A robot's head nods on this part, which itself turns with the neck. Datum: the point where the level tilt axis crosses the neck's axis. The neck shaft ends 32 mm below it, 36 across, with a 17 cable bore and four M3 threads on a 19 square. On one side a servo, 40 by 20, reaches in, its middle 10 behind the axis; its ears seat 30 out, with holes on 49 by 10. On the other, an M5 screw carries the head's bearing on a spacer that starts 30 out.

The head's frame has an upright web, its back 52 ahead of the axis, 3 thick, from 8 to at least 45 above it. The head nods 15 degrees each way and must be stopped before 20, against 10 N m. A fixed ball shell surrounds all this, 63.5 in radius inside, with its rim 16 below the axis. 200 a year.

Two arms and a base: a U bent from one laser-cut sheet. I choose 5052-H32 aluminium, 3.04 mm thick, because it bends without cracking and adds little to what the neck must turn.

The base is 60 by 64 and lies 10 mm behind the axis on average, as the servo does. Its farthest corner is 52 from the neck's axis, while the ball shell leaves 55 at that height. One arm has the servo's window and tapped holes, the other a hole for a self-clinching M5 nut.

The tilt stops cost nothing, since the laser cuts them into both arms' outlines. At 18 degrees forward the web's lower edge lands on a ledge; at 18 backward its back lands on a nose. That is 3 beyond the range. Backward is the harder case: 10 N m at 36 mm makes 278 N, or 139 on each arm, and it acts in the sheet's own plane, where it is stiff. The ledges' undersides stay about 2.5 above the ball's rim.

The part in build123d (millimetres):

```python
"""Yoke. Origin on the neck's axis, 1320 below the brief's datum; z up, -y ahead. The servo sits in one arm; the other takes the idler's screw. Both end the tilt: forward the web of the cradle, which is the head's frame, lands on their ledges, backward on their noses."""

from build123d import *

SIDES = (-1, 1)
DOWN = (Align.CENTER, Align.CENTER, Align.MAX)
PLATE = 4.76
SHEET = 3.04
THIN = 1.9
BEND_R = {PLATE: 5, SHEET: 4, THIN: 2}  # inside radii
CLEAR = {2.2: 2.6, 2.9: 3.3, 3: 3.4, 4: 4.5, 5: 5.5, 6: 6.6, 8: 9, 10: 11}  # clearance holes
CLINCH = {3: 4.2, 4: 7.1, 5: 6.4}
SHAFT_TOP = 1288
SHAFT_BORE = 17
YOKE_HOLES = 19
TILT_Z = 1320
TILT_STOP = 18
YOKE_HALF, YOKE_Y, YOKE_TOP = 30, (-22, 42), 1338
YOKE_LEDGE, YOKE_NOSE, YOKE_TIP = (-56, -45), (1352, 1360), 4  # the tilt's stops, as they lie on the cradle: a ledge under the web's hem, a nose on its back
SERVO = (40, 20)
SERVO_Y = 10
SERVO_HOLES = (49, 10)
CRADLE_Y = -55
CRADLE_Z = (1328, 1352, 1434)


def both(points):
    """Points on the +x side, and their mirror images."""
    return [(s * p[0], *p[1:]) for p in points for s in SIDES]


def corners(w, h):
    return both([(w / 2, -h / 2), (w / 2, h / 2)])


def facing(origin, way):
    """A place whose z axis points along way."""
    return Plane(origin, z_dir=way).location


def rounded(points, radius):
    """A polygon with round corners."""
    with BuildSketch() as sketch:
        Polygon(*points, align=None)
        fillet(sketch.vertices(), radius)
    face = sketch.face()
    return face if face.normal_at().Z > 0 else -face


def cut(*tools):
    add(list(tools), mode=Mode.SUBTRACT)


def folded(plane, path, t, width, radius=None):
    """A bent strip: path gives the corners of one face in the plane, the metal lies to its left, half the width to each side."""
    points, radius = [Vector(*p) for p in path], radius or BEND_R[t]
    ways = [(b - a).normalized() for a, b in zip(points, points[1:])]
    lefts = [Vector(-w.Y, w.X) for w in (ways[0], *ways, ways[-1])]
    others = [p + (a + b) * (t / (1 + a.dot(b))) for p, a, b in zip(points, lefts, lefts[1:])]
    with BuildSketch() as profile:
        Polygon(*points, *others[::-1], align=None)
        for k in range(1, len(points) - 1):
            inner, outer = (others[k], points[k]) if ways[k - 1].cross(ways[k]).Z > 0 else (points[k], others[k])
            fillet(profile.vertices().sort_by_distance(inner)[0], radius)
            fillet(profile.vertices().sort_by_distance(outer)[0], radius + t)
    return prism(plane, profile.face(), -width / 2, width / 2)


def prism(plane, face, start, end):
    """A flat outline laid in the plane and drawn along its normal."""
    return Solid.extrude(plane.offset(start) * face, plane.z_dir * (end - start))


def oblong(w, h, at=(0, 0), radius=None):
    """A rectangle with round corners; with no radius given, a slot."""
    with BuildSketch() as sketch:
        with Locations(at):
            if radius:
                RectangleRounded(w, h, radius)
            else:
                SlotOverall(max(w, h), min(w, h), rotation=90 * (h > w))
    return sketch.face()


def holes(d, places, depth=None):
    """Holes at these places: through all, or flat ended along -z."""
    with Locations(*places):
        Cylinder(d / 2, depth or 4000, align=DOWN if depth else Align.CENTER, mode=Mode.SUBTRACT)


SERVO_SCREWS = [(SERVO_Y + y, TILT_Z + z) for y, z in corners(*SERVO_HOLES)]
TILT = [Plane((0, 0, TILT_Z), x_dir=(0, s, 0), z_dir=(s, 0, 0)).location for s in SIDES]  # z outward, y up


def tilted(y, z, angle):
    """Where a point of the head lies when it nods forward by the angle."""
    return Vector(0, TILT_Z) + Vector(y, z - TILT_Z).rotate(Axis.Z, angle)


hem, web = CRADLE_Z[0], CRADLE_Y + SHEET
chin = tilted(YOKE_LEDGE[0], hem - YOKE_TIP, TILT_STOP)
ledge = [chin, *(tilted(y, hem, TILT_STOP) for y in YOKE_LEDGE)]
nose = [tilted(web + YOKE_TIP, YOKE_NOSE[0] - YOKE_TIP, -TILT_STOP), *(tilted(web, z, -TILT_STOP) for z in YOKE_NOSE)]
with BuildPart() as yoke:
    add(folded(Plane.XZ.offset(-sum(YOKE_Y) / 2), [(-YOKE_HALF, YOKE_TOP), (-YOKE_HALF, SHAFT_TOP), (YOKE_HALF, SHAFT_TOP), (YOKE_HALF, YOKE_TOP)], SHEET, YOKE_Y[1] - YOKE_Y[0]))
    fillet(yoke.edges().filter_by(Axis.X).group_by(Axis.Z)[-1], 6)
    add([prism(Plane.YZ, rounded([(0, chin.Y), *ledge, *nose, (0, TILT_Z)], 1), s * YOKE_HALF, s * (YOKE_HALF - SHEET)) for s in SIDES])
    holes(SHAFT_BORE, [(0, 0)])
    holes(CLEAR[3], corners(YOKE_HOLES, YOKE_HOLES))
    cut(prism(Plane.YZ, oblong(SERVO[0] + 1, SERVO[1] + 1, (SERVO_Y, TILT_Z), 0.5), 0, YOKE_HALF))
    holes(3, [facing((YOKE_HALF, *p), (1, 0, 0)) for p in SERVO_SCREWS], SHEET)
    holes(CLINCH[5], [TILT[0] * Pos(0, 0, YOKE_HALF)], SHEET)  # for a self-clinching M5 nut

result = yoke.part
```
